Please design the bump stop for a spring-lifted link. Two work side by side, so we need 400 a year.

Each is glued into a flat aluminium seat, 24 mm long, 1 mm deep and open at the sides, on a foot 11 mm wide. It lands on the flat top of a tube with 2 mm walls, whose outer side is 1.5 mm beyond the foot's outer edge. The seat's floor stands 6 mm from the tube when the link reaches either end of its travel, and the pads stop it at both.

With no arm in the device the link rests on the pair with 170 N. If it is let go it hits them with an estimated 6 J in all, though the lifting spring is damped over the last 15 mm of its extension, and the pair may give 2.9 mm before other parts touch. At the lower end, someone who leans on the arm with 150 N presses the pair with 470 N. Indoor use, with occasional disinfectant and grease.

The end of travel sets the thickness at 6 mm, of which 5 stands out of the seat. What remains to choose is the area and the hardness.

A plain block of 24 x 8 fills the seat's length and sits at the outer edge of the foot, so that it lands close to the tube's side wall and not on the middle of a thin face. At rest the pair carries 170 / 384 = 0.44 MPa, and under the lean 470 / 384 = 1.2 MPa, which is little for hard rubber.

The blow decides the hardness. NBR of 90 Shore A should stop it in about 2 mm, where 2.9 is allowed; this has to be tested. NBR also stands grease.

With 2 mm walls the tube does not stand that blow. 6 J in 2 mm peaks at about 2 x 6 / 0.002 = 6000 N, which is 3000 / 24 = 125 N on each mm of a pad's length. The pad's middle lies 3.5 mm inside the side wall, so the 2 mm face bends with about 125 x 3.5 / 2 = 219 N mm per mm, or 330 MPa, and its aluminium 6063-T6 yields at about 170. Stronger end damping is no sure cure: with the lift set low, the link lands before the spring reaches its last 15 mm. So the tube's designer is asked for 3 mm walls, with the outside kept. The pad's middle then lies 2.5 mm inside the side wall, and the face bends with about 125 x 2.5 / 2 = 156 N mm per mm, or 104 MPa. The pad and its place stay the same. The link's pivots carry the blow too, and do not stand it. Each of the two lower bearings at the tip takes about 2700 N across the link and, with the arm half out, about 3000 N along it, which makes some 4000 N, and nearer 5000 N with the arm stretched out. They are ball bearings of 8 x 22 x 7, rated for 1370 N at rest, so the blow can dent their races. The link's designer is asked for pivots that stand 5000 N.

The pads are cut from 6 mm sheet, with 2 mm corner radii, so no mould is needed.

The model, in build123d:

```python
"""Stop pad."""

from build123d import *

STOP_PAD_L = 24
STOP_PAD_W = 8
STOP_PAD_T = 6


def outline(corners):
    """A closed sketch through (x, y) corners; a third number rounds that corner."""
    with BuildSketch(mode=Mode.PRIVATE) as sketch:
        with BuildLine():
            Polyline([c[:2] for c in corners], close=True)
        make_face()
        for x, y, *radius in corners:
            if radius:
                fillet(sketch.vertices().sort_by_distance((x, y, 0))[0], radius[0])
    face = sketch.sketch.face()
    return face if face.normal_at().Z > 0 else -face


def stop_pad_outline():
    x, y = STOP_PAD_L / 2, STOP_PAD_W / 2
    return outline([(-x, -y, 2), (x, -y, 2), (x, y, 2), (-x, y, 2)])


with BuildPart() as pad:
    extrude(stop_pad_outline(), STOP_PAD_T)

result = pad.part
```
